Design the carrier that takes four rollers round inside a tube pump, 420 rpm, both directions, 0.88 N m. Datum: shaft axis, shaft tip at z 0, front is +z.

The steel shaft is 8 mm with a flat 3 mm from the axis, 16.2 mm long from the tip and facing 45°. The tip is tapped M3, 9 mm deep. Rollers sit at 45, 135, 225 and 315° on a 20.2 mm circle. Each is 9.2 mm across and, with its 4.5 mm shims, 13.4 mm long, centred at z -7. It turns on a 3 mm h8 pin, 18 mm long, and must go in as a finished set from the side.

In front, a ball bearing with a 10 mm bore spans z 2.3 to 6.3 and steadies the carrier; keep below z 6.5. Behind, the floor is at z -16.4 in a 26.5 mm recess. Splashes of water, ethanol and bleach are possible. 5,000 a year.

Fitting the rollers from the side allows a one-piece spool. I mould it in acetal, springy enough for the pins to snap through 2.7 mm throats into 2.9 mm seats that grip them. Bleach attacks it slowly, so splashes need rinsing off.

The cheeks are 25 mm across and 2 mm thick at the rim, 14 mm apart there, and coned by 1.5° for the slides. The hub is a 10.4 mm square with its flats toward the rollers, over 0.2 mm clear of them, and its thick corners between.

The bore is drafted, except for a straight flat and two lands that centre the shaft. The flat's middle 2.2 mm is relieved. With pressure rising to the edge over 16 mm of length, 880 N mm gives about 25 MPa, well under acetal's yield. A 9.96 mm boss slips into the front bearing, up to z 5.3, and is counterbored for an M3 screw into the shaft.

The model, in CadQuery:

```python
"""Rotor."""

from math import radians, tan
import cadquery as cq

FINE_DRAFT = 0.6
CLEAR_D = 3.4
SUPPORT_BORE = 10
CHEEK_D, CHEEK_T, CHEEK_GAP, CHEEK_DRAFT = 25, 2, 14, 1.5
HUB_W, HUB_R, LAND_W = 10.4, 3, 1.4  # a square hub, its corners between the rollers
BOSS_D, BOSS_TOP = SUPPORT_BORE - 0.04, 5.3
ROLLERS, PIN_CIRCLE, PIN_SEAT, PIN_THROAT, FIRST_ROLLER = 4, 20.2, 2.9, 2.7, 45
PIN_D, PIN_L = 3, CHEEK_GAP + 2 * CHEEK_T  # class h8, not m6: it slides through the bearings by hand, and its seats in the cheeks grip it
HEAD_SEAT = BOSS_TOP - 2.4
SHAFT_D = 8
SHAFT_FLAT = 7


def spread(depth, angle):
    """How much a drafted size grows across, over that depth."""
    return 2 * depth * tan(radians(angle))


def make_shaft_bore():
    # The rotor's D-bore is drafted, but for the flat and two lands that centre the shaft
    # The flat faces a roller, so that its edges bear on the hub's thick corners
    length, fit = CHEEK_GAP + CHEEK_T, SHAFT_D / 2 + 0.01
    flat = SHAFT_FLAT - SHAFT_D + fit
    cone = cq.Solid.makeCone(
        fit + 0.03 + spread(length, FINE_DRAFT) / 2, fit + 0.03, length, pnt=cq.Vector(0, 0, -length)
    )
    lands = (
        cq.Workplane("XY")
        .polarArray(fit, 135, 90, 2)
        .rect(2, LAND_W)
        .extrude(-length)
        .cut(cq.Workplane("XY").circle(fit).extrude(-length))
    )
    beyond_flat = cq.Workplane("XY").center(flat + 1, 0).rect(2, SHAFT_D).extrude(-length)
    # The middle of the flat carries no torque, and is drafted clear
    relief = (
        cq.Workplane("XY", origin=(flat, 0, -length))
        .rect(0.5, 2.2)
        .extrude(length, taper=FINE_DRAFT)
    )
    bore = cq.Workplane(obj=cone).cut(lands).cut(beyond_flat).union(relief)
    return bore.rotate((0, 0, 0), (0, 0, 1), FIRST_ROLLER)


def make_spool():
    """The rotor before its slots and bores: hub, two cheeks, and the boss that the front bearing steadies."""
    rim, boss, rear, lean = CHEEK_D / 2, BOSS_D / 2, -CHEEK_GAP - CHEEK_T, spread(CHEEK_D / 4, CHEEK_DRAFT)
    cheeks = (
        cq.Workplane("XZ")
        .polyline([(0, rear), (rim, rear), (rim, -CHEEK_GAP), (0, lean - CHEEK_GAP)])
        .close()
        .moveTo(0, -lean)
        .lineTo(rim, 0)
        .lineTo(rim, CHEEK_T - 0.4)
        .tangentArcPoint((-0.4, 0.4))
        .lineTo(boss, CHEEK_T)
        .lineTo(boss, BOSS_TOP - 0.5)
        .lineTo(boss - 0.5, BOSS_TOP)
        .lineTo(0, BOSS_TOP)
        .close()
        .revolve(360, (0, 0, 0), (0, 1, 0))
    )
    hub = (
        cq.Workplane("XY")
        .rect(HUB_W, HUB_W)
        .extrude(-CHEEK_GAP)
        .edges("|Z")
        .fillet(HUB_R)
        .rotate((0, 0, 0), (0, 0, 1), FIRST_ROLLER)
    )
    # Round the hub's roots, where it meets the cheeks
    return (
        cheeks.union(hub)
        .edges("not |Z")
        .edges(cq.selectors.BoxSelector((-7, -7, -CHEEK_GAP), (7, 7, 0), boundingbox=True))
        .fillet(0.4)
    )


rotor = make_spool()

# Slots that the roller pins snap into
slot = (
    cq.Workplane("XY", origin=(PIN_CIRCLE / 2, 0, CHEEK_T - PIN_L))
    .circle(PIN_SEAT / 2)
    .extrude(PIN_L)
    .polyline([
        (0, -PIN_THROAT / 2), (1.2, -PIN_THROAT / 2), (3, -PIN_D / 2),
        (3, PIN_D / 2), (1.2, PIN_THROAT / 2), (0, PIN_THROAT / 2),
    ])
    .close()
    .extrude(PIN_L)
)
for i in range(ROLLERS):
    rotor = rotor.cut(slot.rotate((0, 0, 0), (0, 0, 1), FIRST_ROLLER + i * 360 / ROLLERS))

result = (
    rotor.cut(make_shaft_bore())
    .faces(">Z")
    .workplane(origin=(0, 0, BOSS_TOP))
    .cboreHole(CLEAR_D, 6, BOSS_TOP - HEAD_SEAT, BOSS_TOP)
)
```
